A drone's removable battery needs a tray, later closed by a glued lid, that holds two pouch cells of 25 x 68 x 8 mm, stacked flat with room to swell, and an upright circuit board of 24.6 x 17 x 1.6 mm. It slides in from the tail between rails 28.1 mm apart; taking their ledges as z = 0 and the end stop as y = 0, the ceiling is at z = 19.6, an eight-way blade connector of 20.3 x 3.4 mm enters the front at z = 15.8 and needs the board's face at y = 8.5, the tail opening is at y = 75.4, and just inside it a sill 18.4 mm wide has its top at z = -3.2 and its inner face at y = 74.2. The pack must lock by itself behind that sill and release with one thumb at about 5 N; a stop in the lid, which ends at z = 1.5 between y = 84.1 and 85.3, keeps the latch off the cells. The pack charges through a micro-USB socket and shows a lamp, both on the board's front face and facing down, and 100,000 are made a year, plus spares.

I mould the tray in ABS, which glues well to a lid of the same plastic and is springy enough for a latch in one piece with it.

The tray is 27.6 mm wide and 88 mm long, so its end stands out of the tail for the hand. Walls of 1.05 mm leave about 25.1 mm at the floor for the 25 mm cells. The seam lies 0.9 mm above the cells on their sheet, which is their room to swell. Slotted ribs hold the board on both faces, because it takes the push of plugging in. The front wall is notched for the connector, and the floor has windows for the charging socket and the lamp.

The latch is a tongue 13 mm wide, 1.8 mm thick and 29.5 mm long, in a channel under the cells. Its barb is 1 mm deep, with a ramp that lifts it over the sill. Freeing it takes about 5 N at the ribbed thumb pad, which bends the root with 5 x 26 = 130 N mm, or 19 MPa.

The floor is open above the latch over 15.4 x 31 mm, because the tongue lifts into it and the mould shapes the tongue's top through it. On that floor alone, the cells' soft foil would lie bare 2.5 mm above the tongue, where a pin or a key could pierce it through the 1 mm slits. So I lay the cells on a polycarbonate sheet 0.3 mm thick and 23 mm wide, taped under their whole length and turned up 16 mm behind them. It lifts them by 0.3 mm, and their soft tabs bend by as much to meet the board.

The part in build123d (millimetres):

```python
"""Battery case, as it lies in the drone: the rails' ledges are at z = 11.7, the end stop is at y = -15, and +Y points to the tail."""

import math
from build123d import *

WALL, FRAME_WALL = 1.2, 1.4
DRAFT = 0.6  # ribs, bosses and hidden walls
SHUT_OFF = 3  # edges along which the halves of a mould shut on each other
CORNER_R, RIB_ROOT_R = WALL / 2, WALL / 4  # in the inside corners of walls; at the roots of small ribs and bosses
CORE_R = 0.9  # the least radius in the plan of a cored room
PLAY = 0.2  # across a moulded running fit
END_PLAY = 0.1
BODY_REAR = 60.4
PIN_PITCH = 2.54
PINS = 8
PIN_Z = 27.5
CONNECTOR_H = 3.4
BATTERY_HALF, BATTERY_Y, BATTERY_Z, BATTERY_TAIL = 13.8, (-15, 73), (11.8, 31.1), (11, 66.6)
CASE_WALL = 1.05
GRIP_RIBS = 4
GRIP_PITCH = 2.2
PACK_BOARD, PACK_SOCKET_L, PACK_RIB_X = (24.6, 17, 1.6), 8.5, 11
USB_SIZE = (7.5, 5.6, 2.7)
CHARGE_LAMP = (-6.4, 1.5)  # place and diameter of the hole that it shines through
LATCH_HALF, LATCH_Y, LATCH_Z, LATCH_SLIT = 6.5, (41, 70.5), (8.6, 10.4), 1
LATCH_BARB = 1
LATCH_PLAY = 0.5
LATCH_PAD = 2.5
CHANNEL_HALF = LATCH_HALF + LATCH_SLIT + WALL  # the latch lies in a channel under the cells, which also keys the pack


def slope(angle):
    return math.tan(math.radians(angle))


def both(half):
    """A whole plan from its left half."""
    return [*half, *((-p[0], *p[1:]) for p in reversed(half) if p[0])]


def flipped(*shapes):
    """The shapes, and their twins on the other side."""
    return [*shapes, *(shape.mirror(Plane.YZ) for shape in shapes)]


def rectangle(x0, x1, y0, y1, *radius):
    return [(x0, y0, *radius), (x1, y0, *radius), (x1, y1, *radius), (x0, y1, *radius)]


def eased(plan, least):
    """The plan with no rounded corner tighter than least."""
    return [(*p[:2], *(max(r, least) for r in p[2:])) for p in plan]


def outline(plan, z=0, inset=0):
    """The plan's wire at height z, moved inward by inset."""
    points = [Vector(p[0], p[1], z) for p in plan]
    hand = math.copysign(1, sum(a.cross(b).Z for a, b in zip(points, points[1:] + points[:1])))
    corners = []
    for k, point in enumerate(points):
        a, b = (point - points[k - 1]).normalized(), (points[(k + 1) % len(points)] - point).normalized()
        point += Vector(0, 0, hand).cross(a + b) * (inset / (1 + a.dot(b)))
        r = max(plan[k][2] - inset * math.copysign(1, hand * a.cross(b).Z), 0.15) if len(plan[k]) > 2 else 0
        half = math.radians(a.get_angle(b)) / 2
        corners.append([point - a * r * math.tan(half), point + (b - a).normalized() * r * (1 / math.cos(half) - 1), point + b * r * math.tan(half)] if r else [point])
    edges = []
    for corner, following in zip(corners, corners[1:] + corners[:1]):
        edges += [Edge.make_three_point_arc(*corner)] if len(corner) > 1 else []
        edges.append(Edge.make_line(corner[-1], following[0]))
    return Wire(edges)


def stack(plan, levels):
    """Ruled through the plan at each (z, inset)."""
    return Solid.make_loft([outline(plan, z, inset) for z, inset in levels], ruled=True)


def prism(plan, root, tip, inset=0, true_at=None, draft=DRAFT):
    """The plan from height root to height tip, narrowing toward the tip; it has its size at true_at, or else at the root."""
    true_at, lean = root if true_at is None else true_at, math.copysign(slope(draft), tip - root)
    return stack(plan, [(z, inset + (z - true_at) * lean) for z in (root, tip)])


def rib(x0, x1, y0, y1, root, tip, draft=DRAFT):
    """A drafted block, measured at its tip."""
    return prism(rectangle(x0, x1, y0, y1), root, tip, true_at=tip, draft=draft)


def block(x0, x1, y0, y1, z0, z1):
    return Solid.make_box(abs(x1 - x0), abs(y1 - y0), abs(z1 - z0), Plane((min(x0, x1), min(y0, y1), min(z0, z1))))


def profile(points, plane, half):
    """The outline on that plane, drawn out by half to each side."""
    return Solid.extrude(plane.offset(-half) * Face(outline(points)), plane.z_dir * 2 * half)


def sharp_edges(shape, way):
    """The edges at which two faces meet in a ridge (way 1) or in a notch (-1)."""
    sides = {}
    for face in shape.faces():
        for edge in face.edges():
            sides.setdefault(edge, []).append((face.normal_at(edge @ 0.5), edge % 0.5))
    return ShapeList(edge for edge, (one, *other) in sides.items() if other and way * one[0].cross(other[0][0]).dot(one[1]) > 0.4)


def inside_corners(part):
    return sharp_edges(part, -1)


def rounded(room, floor, radius=CORNER_R):
    """A room that is to be cut from a moulding, with its corners rounded: those at the height floor, and the upright ones."""
    return room.fillet(radius, sharp_edges(room, 1).filter_by(lambda edge: at_level(floor)(edge) or upright(edge)))


def at_level(z):
    """Picks the edges that lie at that height."""
    return lambda edge: all(abs((edge @ t).Z - z) < 0.01 for t in (0, 0.5, 1))


def within(y0, y1, z0, z1, half=50):
    """Picks the edges whose middle lies in that room."""
    return lambda edge: abs((p := edge @ 0.5).X) < half and y0 < p.Y < y1 and z0 < p.Z < z1


def upright(edge):
    return abs((edge % 0.5).Z) > 0.99


CASE_FLOOR, LID_Z = BATTERY_Z[0] + CASE_WALL, BATTERY_Z[1] - CASE_WALL
CASE_PLAN = both([(BATTERY_HALF, BATTERY_Y[0], 1.2), (BATTERY_HALF, BATTERY_TAIL[1], 3), (BATTERY_TAIL[0], BATTERY_Y[1], 2)])
CASE_ROOM = eased(CASE_PLAN, CASE_WALL + CORE_R)
PACK_BOARD_Y, PACK_BACK_Y = BATTERY_Y[0] + PACK_SOCKET_L, BATTERY_Y[0] + PACK_SOCKET_L + PACK_BOARD[2]
SOCKET_HALF = PINS * PIN_PITCH / 2 + END_PLAY
CATCH_Y = BODY_REAR - WALL - LATCH_PLAY
GRIPS_Y = [LATCH_Y[1] - k * GRIP_PITCH for k in range(GRIP_RIBS)]


def socket_notch():
    return rib(-SOCKET_HALF, SOCKET_HALF, BATTERY_Y[0] - 1, BATTERY_Y[0] + 2, LID_Z + 1, PIN_Z - CONNECTOR_H / 2 - END_PLAY, SHUT_OFF)


def latch_room():
    return rib(-LATCH_HALF - LATCH_SLIT, LATCH_HALF + LATCH_SLIT, LATCH_Y[0], LATCH_Y[1] + LATCH_SLIT, CASE_FLOOR + CORNER_R, LATCH_Z[0], SHUT_OFF)


under, low, (root, tip) = BATTERY_Z[0], LATCH_Z[0], LATCH_Y
front, rear = PACK_BOARD_Y - END_PLAY / 2, PACK_BACK_Y + END_PLAY / 2
# slotted ribs hold the protection board on both faces, up to its socket
ribs = flipped(prism(rectangle(PACK_RIB_X, BATTERY_HALF - 0.5, front - FRAME_WALL, rear + FRAME_WALL), under + 0.5, LID_Z - 0.8, true_at=CASE_FLOOR))
slot_half = PACK_BOARD[0] / 2 + PLAY
with BuildPart() as case:
    add(prism(CASE_PLAN, LID_Z, under))
    add(rounded(prism(CASE_ROOM, LID_Z + 1, CASE_FLOOR, CASE_WALL, true_at=LID_Z) - ribs, CASE_FLOOR), mode=Mode.SUBTRACT)
    add([prism(rectangle(-slot_half, slot_half, front, rear, RIB_ROOT_R), LID_Z, CASE_FLOOR, true_at=CASE_FLOOR), socket_notch()], mode=Mode.SUBTRACT)
    # windows for the charging socket and its lamp
    with BuildSketch(Plane.XY.offset(under)):
        with Locations((0, PACK_BOARD_Y - USB_SIZE[2] / 2)):
            RectangleRounded(USB_SIZE[0] + 3 * PLAY, USB_SIZE[2] + 2 * PLAY, 0.4)
        with Locations((CHARGE_LAMP[0], PACK_BOARD_Y - 1)):
            Circle(CHARGE_LAMP[1] / 2)
    extrude(amount=CASE_WALL, mode=Mode.SUBTRACT)
    # latch: a tongue in a channel that is open at its end, with a ramped barb and a ribbed pad that 5 N lift
    add(profile([(root - 3, under), (root - 1.2, low), (GRIPS_Y[-1] - 2, low), (GRIPS_Y[-1] - 2, under)], Plane.YZ, CHANNEL_HALF))
    fillet(inside_corners(case.part).filter_by(at_level(under)), CORNER_R)
    add(latch_room(), mode=Mode.SUBTRACT)  # opens the floor, so the cells lie on a sheet 0.3 thick that turns up behind them
    add(block(-LATCH_HALF, LATCH_HALF, root - 0.5, tip, *LATCH_Z))
    add(profile([(CATCH_Y - 3.6, low), (CATCH_Y - 0.8, low - LATCH_BARB), (CATCH_Y, low - LATCH_BARB), (CATCH_Y, low)], Plane.YZ, LATCH_HALF))
    add([block(-LATCH_HALF, LATCH_HALF, y - 1, y, low - LATCH_PAD, low) for y in GRIPS_Y])
    fillet(inside_corners(case.part).filter_by(within(root - 1, tip, low - END_PLAY, LATCH_Z[1] + END_PLAY, LATCH_HALF / 2)), RIB_ROOT_R)

result = case.part
```
